- Lower half of a drone's front arm, with the leg it lands on.
- Datum: rotor axis at the ground; x toward the body, y toward the nose, mm.
- Upper half: meets it at z = 26 with a pod 18 across; at (10.6, -2.7) a 3.45 socket in its underside, 0.9 deep, takes a post of this part, and a 1.4 screw comes down through it.
- Hull: seat 5.6 across at z = 19 with a 3.5 post, at (34.6, 5.6). A 1.4 screw from above clamps both halves there, and the body's frame holds the upper half at z = 35.4.
- Leg insert, from below: 12 across, top at z = 15, one central 1.4 screw from above. Its cover fills 90° of the leg's side away from the body, up to z = 20.2.
- Antenna at (-4.6, 0), top at z = 13.7; its cable and small plug go up into the arm.
- Light board 14 x 5: screw at (17.5, 1.5), underside at z = 23.2; one LED shines down at (22.5, 1.5).
- Five motor and light wires run along the arm.
- Cooling air for the body comes in through the arm.
- A hard landing puts 12 N up the leg.
- Made 50,000 times a year.

A landing of 12 N acts 35 mm from the hull's post, so the root must pass on 420 N mm. The hull's seat below and the frame above take it as a couple, through both halves. I make arm and leg one ABS moulding, painted outside, so no joint lies between them. The paint must be free of metal flake, which would screen the antenna.

The arm is a channel 7 mm deep with a 0.9 mm floor. It widens from about 12 mm at the pod to 15 mm at the body, where the moment is largest. The leg tapers from 18 to 14.6 mm across, with a wall of about 1 mm near its mouth. A 1 mm floor at z = 15 splits it: wires above, insert below. The insert's screw clamps on that floor, and a slot in it passes the antenna's cable.

The leg's outer side is open for the cover, with 0.15 to 0.35 mm to spare at each side, and a wider notch runs up to z = 11.6. Above the cover a slot 2.1 mm high stays open for the cooling air.

Inside the channel stand a post for the closing screw, tied to the side wall by a rib, and a post and a cross rib that hold the light board level. A slot in the floor lets the lower LED shine down. Both ribs are 0.6 mm thick at the foot: a screw post's rib of 2.4 mm on the 1 mm wall, or a cross rib of 1 mm on the floor, would sink and show through the paint. The screw needs its pilot hole only to z = 22.2, but a post left solid below that would sink through the floor likewise, so the hole runs down to z = 19.4, as the light board's does.

CAD program (CadQuery, mm):

```python
"""Front right lower arm."""

import math
import cadquery as cq

SIDES = (1, -1)
WALL, LOWER_WALL = 1.0, 0.9  # the thinner one is for the arms' floors and the legs
RIB_T = 0.6  # thin enough not to sink through the painted outside
DRAFT = math.tan(math.radians(0.7))
PLAY, LEAD_IN = 0.1, 0.3
PILOT_D = 1.1
CLEAR_D = 1.6
POST_D = 3.4
BOSS_D = 5.4
SEAT_DEPTH = 0.9
ROTOR_X = 50
FRONT_Y, FRONT_ANGLE = -48, 138
FRONT_HALF, FRONT_FLARE, FRONT_END = 5.9, 0.055, 46
FRONT_POST = (20.6, -29)
ARM_Z = 19
SEAM_Z = 26
ROOT_X = 17.3
POD_R = 9
WELL_R = 7.9
POD_BLEND = 3
FRONT_KNEE = 28
FRONT_HEEL_Y = -37.4
ARM_SCREW = (10.6, -2.7)
LIGHT_AT, LIGHT_Z, LIGHT_BOARD, LIGHT_HOLE = (17.5, 1.5), 23.2, (14, 5, 0.8), 2.5
LED_X = 5
LIGHT_SLOT = (4.6, 3)
LEG = [(POD_R, SEAM_Z), (8.75, ARM_Z), (7.3, 0.4)]  # (radius, z)
LEG_FLOOR_Z = 15
FRONT_BORE_R = 6.3
COVER_ANGLE = 45
SLOT_Z = 22.3
NOTCH_ANGLE = 65
NOTCH_Z = 11.6
ANTENNA_X = -4.6

MIDDLE = (0, 0)
UPWARD = (True, True, False)


def polar(r, degrees, about=(0, 0)):
    return about[0] + r * math.cos(math.radians(degrees)), about[1] + r * math.sin(math.radians(degrees))


def rect(x0, y0, x1, y1):
    return [(x0, y0), (x1, y0), (x1, y1), (x0, y1)]


def sector(first, last, r=20):
    """A wedge from one angle round to another, reaching well past r."""
    return [(0, 0), *(polar(1.3 * r, first + (last - first) * k / 3) for k in range(4))]


def corner(before, at, after, r):
    """Start, middle and end of the arc of radius r that rounds a corner."""
    u, v = (before - at).normalized(), (after - at).normalized()
    half = u.getAngle(v) / 2
    return at + u * (r / math.tan(half)), at + (u + v).normalized() * (r / math.sin(half) - r), at + v * (r / math.tan(half))


def ring(items):
    """Each item between its neighbours."""
    return list(zip(items[-1:] + items[:-1], items, items[1:] + items[:1]))


def outline(points, z=0, inset=0):
    """A wire through corners (x, y) or (x, y, radius), drawn in by inset; the first corner is sharp."""
    p = [cq.Vector(q[0], q[1], 0) for q in points]
    up = cq.Vector(0, 0, math.copysign(1, sum(b.cross(c).z for _, b, c in ring(p))))
    normals = [(up.cross(b - a).normalized(), up.cross(c - b).normalized()) for a, b, c in ring(p)]
    p = [b + (m + n) * (inset / (1 + m.dot(n))) for b, (m, n) in zip(p, normals)]

    wire = cq.Workplane("XY", origin=(0, 0, z)).moveTo(p[0].x, p[0].y)
    for three, q in list(zip(ring(p), points))[1:]:
        if len(q) > 2:
            start, middle, end = corner(*three, q[2])
            wire = wire.lineTo(start.x, start.y).threePointArc((middle.x, middle.y), (end.x, end.y))
        else:
            wire = wire.lineTo(three[1].x, three[1].y)
    return wire.close().val()


def stack(points, rows):
    """One outline lofted through rows (z, inset)."""
    return cq.Workplane(obj=cq.Solid.makeLoft([outline(points, z, inset) for z, inset in rows], True))


def pad(points, z0, z1, inset=0):
    """An outline extruded from z0 to z1, narrowing by its draft."""
    return stack(points, [(z0, inset), (z1, inset + DRAFT * abs(z1 - z0))])


def turn(profile, place=MIDDLE):
    """A profile (r, z) revolved about an upright axis."""
    return cq.Workplane("XZ", origin=(*place, 0)).polyline(profile).close().revolve(360, (0, 0, 0), (0, 1, 0))


def boss(place, d, z0, z1, lead=0):
    """A round boss of diameter d at z0, narrowing toward z1, where lead is the chamfer."""
    r1, back = d / 2 - DRAFT * abs(z1 - z0), math.copysign(lead, z1 - z0)
    chamfer = [(r1 + DRAFT * lead, z1 - back)] if lead else []
    return turn([(0, z0), (d / 2, z0), *chamfer, (r1 - lead, z1), (0, z1)], place)


def hole(place, d, z0, z1, draft=0, lead=0):
    """The tool for a hole from z0 to z1, with a lead-in at z0."""
    down = math.copysign(lead, z1 - z0)
    chamfer = [(d / 2, z0 + down)] if lead else []
    return turn([(0, z0), (d / 2 + lead, z0), *chamfer, (d / 2 - draft * abs(z1 - z0), z1), (0, z1)], place)


def pilot(place, z0, z1):
    return hole(place, PILOT_D + 0.04, z0, z1, DRAFT, lead=0.2)


def on_arm(x, y):
    """A point of the craft's frame, in the right arm's."""
    cos, sin = polar(1, FRONT_ANGLE)
    dx, dy = x - ROTOR_X, y - FRONT_Y
    return dx * cos + dy * sin, dy * cos - dx * sin


def half_width(x):
    return FRONT_HALF + FRONT_FLARE * x


def arm_plan(more=0):
    """The right arm seen from above, its open root longer by more."""
    end, (cos, sin) = FRONT_END + more, polar(1, FRONT_ANGLE)
    inner = (end, (ROTOR_X + end * cos - ROOT_X) / sin)
    return [
        (0, FRONT_HALF),
        (FRONT_KNEE, half_width(FRONT_KNEE), 3),
        on_arm(ROOT_X, FRONT_HEEL_Y),
        inner,
        (end, -half_width(end)),
        (0, -FRONT_HALF),
    ]


def pod_blend(side, rows):
    """The fillet between pod and arm, lofted through rows (z, the pod's radius, the arm's inset)."""
    sections = []
    for z, r, inset in rows:
        r, half = r - 0.03, half_width(WELL_R) - inset - 0.03
        x = math.sqrt(r ** 2 - half ** 2)
        foot = polar(2, math.degrees(math.atan2(half, x)) + 90, (x, half))
        points = [foot, (x, half, POD_BLEND), (x + 2, half), (x + 2, half - 0.5), (foot[0] - 1.5, foot[1] - 1.5)]
        sections.append(outline([(p[0], side * p[1], *p[2:]) for p in points], z))
    return cq.Workplane(obj=cq.Solid.makeLoft(sections, True))


def leg_profile(inset, z0):
    """The leg's outside (r, z) from the seam down to z0."""
    (r1, z1), (r2, z2) = LEG[1:]
    return [(LEG[0][0] - inset, SEAM_Z), (r1 - inset, z1), (r2 + (r1 - r2) * (z0 - z2) / (z1 - z2) - inset, z0)]


def lower_room():
    """The hollow of the lower arm, open above, around its posts and ribs."""
    floor = LEG_FLOOR_Z + WALL
    rib_x = ARM_SCREW[0] - RIB_T / 2
    return (
        stack(arm_plan(1.4), [
            (SEAM_Z + 1, WALL - DRAFT),
            (ARM_Z + LOWER_WALL + 0.3, WALL + 6 * DRAFT),
            (ARM_Z + LOWER_WALL, WALL + 0.35),
        ])
        .union(turn([(0, SEAM_Z + 1), (POD_R - LOWER_WALL, SEAM_Z + 1), *leg_profile(LOWER_WALL, floor), (0, floor)]))
        .cut(boss(post, BOSS_D + 0.2, ARM_Z, SEAM_Z + 2))
        .cut(boss(LIGHT_AT, POST_D, ARM_Z, LIGHT_Z))
        .cut(pad(rect(rib_x, -9, rib_x + RIB_T, ARM_SCREW[1]), ARM_Z, SEAM_Z - 0.3))
        .cut(pad(rect(rest, ly - width / 2 - 1.25, rest + RIB_T, 9), ARM_Z, LIGHT_Z + 0.8))
        .union(cq.Workplane("XY", origin=(rest + 0.5, ly, LIGHT_Z)).box(3, width + 4 * PLAY, 1, centered=UPWARD))
    )


def cover_gap():
    """The window in a front leg: the insert's cover fills all but a slot for air at its top."""
    return pad(sector(180 - COVER_ANGLE, 180 + COVER_ANGLE, 10), -1, SLOT_Z, -0.3).cut(
        hole(MIDDLE, 2 * FRONT_BORE_R - 0.6, -1, SLOT_Z + 1, DRAFT)
    )


post, (length, width, _), (lx, ly) = on_arm(*FRONT_POST), LIGHT_BOARD, LIGHT_AT
rest, foot = lx - LIGHT_HOLE + length - 2.5, LEG[2]

# outside
lower = (
    pad(arm_plan(), SEAM_Z, ARM_Z + 0.6)
    .union(stack(arm_plan(), [(ARM_Z + 0.6, (SEAM_Z - ARM_Z - 0.6) * DRAFT), (ARM_Z, 0.65)]))
    .union(turn([(0, SEAM_Z), *leg_profile(0, foot[1] + 0.4), (foot[0] - 0.3, foot[1]), (0, foot[1])]))
)
for side in SIDES:
    lower = lower.union(pod_blend(side, [(SEAM_Z, POD_R, 0), (ARM_Z + 0.6, LEG[1][0], PLAY)]))

# hollow, posts and their holes
lower = (
    lower.cut(lower_room())
    .union(boss(ARM_SCREW, POST_D + PLAY, ARM_Z + 0.7, SEAM_Z + SEAT_DEPTH, lead=LEAD_IN))
    .cut(pilot(ARM_SCREW, SEAM_Z + SEAT_DEPTH, ARM_Z + 0.4))  # deeper than its screw, so that the post's foot doesn't sink
    .cut(pilot(LIGHT_AT, LIGHT_Z, ARM_Z + 0.4))
    .cut(hole(post, POST_D + 2 * PLAY, ARM_Z, SEAM_Z + 1, DRAFT, lead=LEAD_IN))
)

# window for the light
light_slot = (
    cq.Workplane("XY", origin=(lx + LED_X, ly, ARM_Z))
    .box(*LIGHT_SLOT, LOWER_WALL, centered=UPWARD)
    .edges("|Z")
    .fillet(1)
)

# way for the antenna's cable and plug
slot_end = ANTENNA_X + 1.1
antenna_slot = (
    cq.Workplane("XY", origin=((slot_end - 7) / 2, 0, LEG_FLOOR_Z))
    .box(slot_end + 7, 2.2, WALL, centered=UPWARD)
    .edges("|Z")
    .fillet(0.6)
)

# leg
result = (
    lower.cut(light_slot)
    .cut(hole(MIDDLE, 2 * FRONT_BORE_R, foot[1], LEG_FLOOR_Z, DRAFT))
    .cut(hole(MIDDLE, CLEAR_D, LEG_FLOOR_Z, LEG_FLOOR_Z + WALL))
    .cut(cover_gap())
    .cut(pad(sector(180 - NOTCH_ANGLE, 180 + NOTCH_ANGLE, 10), -1, NOTCH_Z))
    .cut(antenna_slot)
)
```
